- Passes the adjuster's push to the spring of a relief valve and closes the oil-filled spring chamber.
- Datum: the spring's end face; plus is toward the adjuster.
- Housing: 15 mm bore, 7.3 mm of travel.
- Spring: 13 mm outside, 7.8 mm inside, 16 to 420 N, 500 N with the valve fully open. It must keep clear of the stop ring.
- Adjuster: turning 5 mm pad that presses at 6 mm.
- Inward stop: a 1 mm wire ring in the bore, 14 mm inside.
- Mineral oil at tank pressure on the spring side, greased air space behind.
- Quantity: 1,500 a year.

This is a short piston under modest load: 500 N on the 5 mm pad is 25 MPa. Free-cutting steel, turned from bar, is enough. It is zinc plated because its back stands in air.

The body is 14.93 mm across, 0.07 mm under the bore, and 6 mm long to fill the space between spring and pad. A groove 2 mm wide and 12.5 mm across sits mid-length with a 2 mm land on each side. A 1.5 mm O-ring in it is squeezed to 1.25 mm, or 17%. Its grip on the bore also helps to keep the follower from turning with the pad, so the spring is not twisted.

The front edge has a 0.5 mm chamfer that lands on the wire ring and presses it outward into its groove. A spigot of 7.5 mm, 4 mm long, holds the spring within 0.15 mm of centre, which leaves 0.35 mm to the ring.

The part in build123d (millimetres):

```python
"""Follower. The spring bears on z = 0."""

from build123d import *

BREAK = 0.3
SPIGOT_D, SPIGOT_L, SPIGOT_R = 7.5, 4, 0.3  # they keep the spring 0.35 clear of the stop ring
FOLLOWER_D, FOLLOWER_L, SEAL_GROOVE_D, SEAL_GROOVE_W = 14.93, 6, 12.5, 2
FOLLOWER_EDGE = 0.5


def turned(profile):
    """Revolves an outline of (diameter, z) or (diameter, z, fillet), closed along the z axis."""
    ends = [(0, profile[-1][1]), (0, profile[0][1])]
    outline = dict.fromkeys([(d / 2, z) for d, z, *_ in profile] + ends)
    with BuildPart() as part:
        with BuildSketch(Plane.XZ) as section:
            Polygon(*outline, align=None)
            for d, z, radius in (point for point in profile if len(point) == 3):
                fillet(section.vertices().sort_by_distance((d / 2, z))[0], radius)
        revolve(axis=Axis.Z)
    return part.part


land = (FOLLOWER_L - SEAL_GROOVE_W) / 2

result = turned([
    (SPIGOT_D - 2 * BREAK, -SPIGOT_L), (SPIGOT_D, BREAK - SPIGOT_L), (SPIGOT_D, 0, SPIGOT_R),
    (FOLLOWER_D - 2 * FOLLOWER_EDGE, 0), (FOLLOWER_D, FOLLOWER_EDGE), (FOLLOWER_D, land), (SEAL_GROOVE_D, land),
    (SEAL_GROOVE_D, FOLLOWER_L - land), (FOLLOWER_D, FOLLOWER_L - land),
    (FOLLOWER_D, FOLLOWER_L - BREAK), (FOLLOWER_D - 2 * BREAK, FOLLOWER_L)])
```
